- Earthed guard over the mains parts inside a benchtop instrument, fitted from above after wiring.
- Datum: instrument's centre line (x 0), rear face (y 0) and floor (z 0), in mm.
- Power supply inside: x 46 to 133, y 38 to 90, z 6 to 36. Its 24 V leads leave at x 46, y 64, z 11 towards −x, already connected.
- Inlet and switch inside: x 47 to 121, forward to y 47 with their tabs, up to z 104; wires loop in front of them.
- The connector wall stands behind: inner face y 16, top at z 119. It ends at x 131 and, below, at z 63, where a ledge leads back to the rear wall, inner face y 2.
- Floor threads: M4 at (35, 30) and (144, 75). They also make the earth connection.
- Neighbours: a fixed plate with a motor ends at x 42 from z 38 up, and reaches back to y 46; moving screw heads come back to y 96.
- Any liquid that gets in must run out over the floor.
- No working load. 300 a year.

This box must be conductive, drop over finished wiring and fit between a fixed plate and a moving axis. It carries nothing, so I use 1 mm DC01 steel, laser-cut and bent. Zinc plating keeps the screwed feet conductive, where paint would insulate them.

- **Size.** It is 93 mm wide, from x 43 to 136, with its front at y 93. That leaves 2 mm inside to the supply at left, right and front, and outside 1 mm to the fixed plate and 3 mm to the moving screws.
- **Height.** 119 mm brings the top level with the connector wall, which stands 0.5 mm behind the box's open rear, from z 63 up.
- **Rear gaps.** Below z 63, side walls that ended at y 16.5 like the rest of the box would leave 14.5 mm to the rear wall. A finger would pass there and reach the mains terminals. So each side wall has a tongue from z 2.5 to 60 that reaches 6 mm further back under the ledge, to y 10.5. That leaves 8.5 mm, too narrow for the 12 mm test finger. Above the ledge, the connector wall ends 4 mm short of the right wall, which is too narrow for a finger.
- **Fitting.** The tongues can't pass the ledge straight from above, so the box goes down 6 mm forward of its place and then slides back along the floor to its threads. On the way down the tongues clear the connector wall by 0.5 mm. The front passes at y 99, so the moving axis must stand at mid-travel or further forward: at mid-travel its screw heads are at y 101, and the fixed plate's edge behind them is at y 102. The left foot ends at y 38, so that it passes the motor with 2 mm to spare.
- **Lead opening.** A notch 20 mm wide, reaching 26 mm above the floor, is open at the bottom of the left wall, so the box passes down over connected leads.
- **Feet.** Two 14 mm feet turn outward at the M4 threads. Elsewhere the walls end 2.5 mm above the floor, and liquid runs out beneath them.

The model, in build123d:

```python
"""Mains cover. An earthed box over inlet, switch and supply, open at the rear. It stands on z = 0."""

from build123d import *

Z = Vector(0, 0, 1)
CUT = Mode.SUBTRACT
CLEAR = {2: 2.4, 3: 3.4, 4: 4.5, 5: 5.5}
FOOT_H = 16
SHEET = 2
FLOOR = FOOT_H + SHEET
PANEL_Y = 14
PANEL_H = 121
SUPPLY = Vector(46, 38, FLOOR + 6)
SUPPLY_SIZE = Vector(87, 52, 30)
MAINS_X, MAINS_FRONT, MAINS_SHEET, MAINS_FOOT, MAINS_SCREWS = (43, 136), 93, 1, 14, [(35, 30), (144, 75)]
MAINS_TONGUE_L, MAINS_TONGUE_TOP = 6, 60


def outline(points):
    """A face through (x, y) or (x, y, corner radius)."""
    with BuildSketch() as sketch:
        Polygon(*[p[:2] for p in points], align=None)
        for x, y, radius in (p for p in points if len(p) == 3 and p[2]):
            fillet(sketch.vertices().sort_by_distance((x, y, 0))[0], radius)
    return sketch.sketch


def slab(points, start, end, plane=Plane.XY, taper=0, mode=Mode.ADD):
    """An outline drawn at start and extruded to end, along the plane's normal."""
    face = (plane.offset(start) * (outline(points) if isinstance(points, list) else points)).face()
    way = plane.z_dir * (end - start)
    face = face if face.normal_at().dot(way) > 0 else -face
    add(extrude(face, way.length, taper=taper, mode=Mode.PRIVATE), mode=mode)


def block(x0, x1, y0, y1, z0, z1, r=0, **how):
    slab([(x0, y0, r), (x1, y0, r), (x1, y1, r), (x0, y1, r)], z0, z1, **how)


def pad(w, l, z0, z1, r=0, at=(0, 0), **how):
    block(at[0] - w / 2, at[0] + w / 2, at[1] - l / 2, at[1] + l / 2, z0, z1, r, **how)


def rods(places, way, d, length, mode=Mode.ADD):
    add([Solid.make_cylinder(d / 2, length, Plane(origin=p, z_dir=way)) for p in places], mode=mode)


def holes(places, way, d, depth):
    rods(places, way, d, depth, CUT)


def folded(path, t, start, end, plane):
    """Sheet that lies left of a path; a corner is bent at an inside radius of t, or of its third number."""
    ways = [(Vector(b[:2]) - Vector(a[:2])).normalized() for a, b in zip(path, path[1:])]
    near, far = [], []
    for point, a, b in zip(path, ways[:1] + ways, ways + ways[-1:]):
        r, turn = (*point, t)[2], a.cross(b).Z
        across = Vector(point[:2]) + Z.cross(a + b) * t / (1 + a.dot(b))
        near.append((*point[:2], r + t * (turn > 0) if turn else 0))
        far.append((across.X, across.Y, r + t * (turn < 0) if turn else 0))
    slab(near + far[::-1], start, end, plane)


(left, right), rear, top, t = MAINS_X, PANEL_Y + SHEET + 0.5, PANEL_H - SHEET, MAINS_SHEET
bend = 2 * t + 0.5
with BuildPart() as part:
    folded([(right, rear), (right, MAINS_FRONT), (left, MAINS_FRONT), (left, rear)], t, bend, top - bend, Plane.XY)
    folded([(MAINS_FRONT, bend), (MAINS_FRONT, top), (rear, top)], t, left + bend, right - bend, Plane.YZ)
    for x in (left, right - t):
        block(x, x + t, rear, MAINS_FRONT - bend, bend, top)
        block(x, x + t, rear - MAINS_TONGUE_L, MAINS_FRONT - bend, bend, MAINS_TONGUE_TOP)  # a tongue under the chassis' ledge keeps fingers out
    folded([(left - MAINS_FOOT, 0), (left + t, 0), (left + t, top)], t, -rear, -MAINS_SCREWS[0][1] - 8, Plane.XZ)  # passes behind the motor
    folded([(right - t, top), (right - t, 0), (right + MAINS_FOOT, 0)], t, 15 - MAINS_SCREWS[1][1], -MAINS_SCREWS[1][1] - 8, Plane.XZ)
    pad(20, 52, left, left + t, 5, (SUPPLY.Y + SUPPLY_SIZE.Y / 2, 0), plane=Plane.YZ, mode=CUT)  # the 24 V leads' way out
    holes(MAINS_SCREWS, Z, CLEAR[4], t)

result = part.part
```
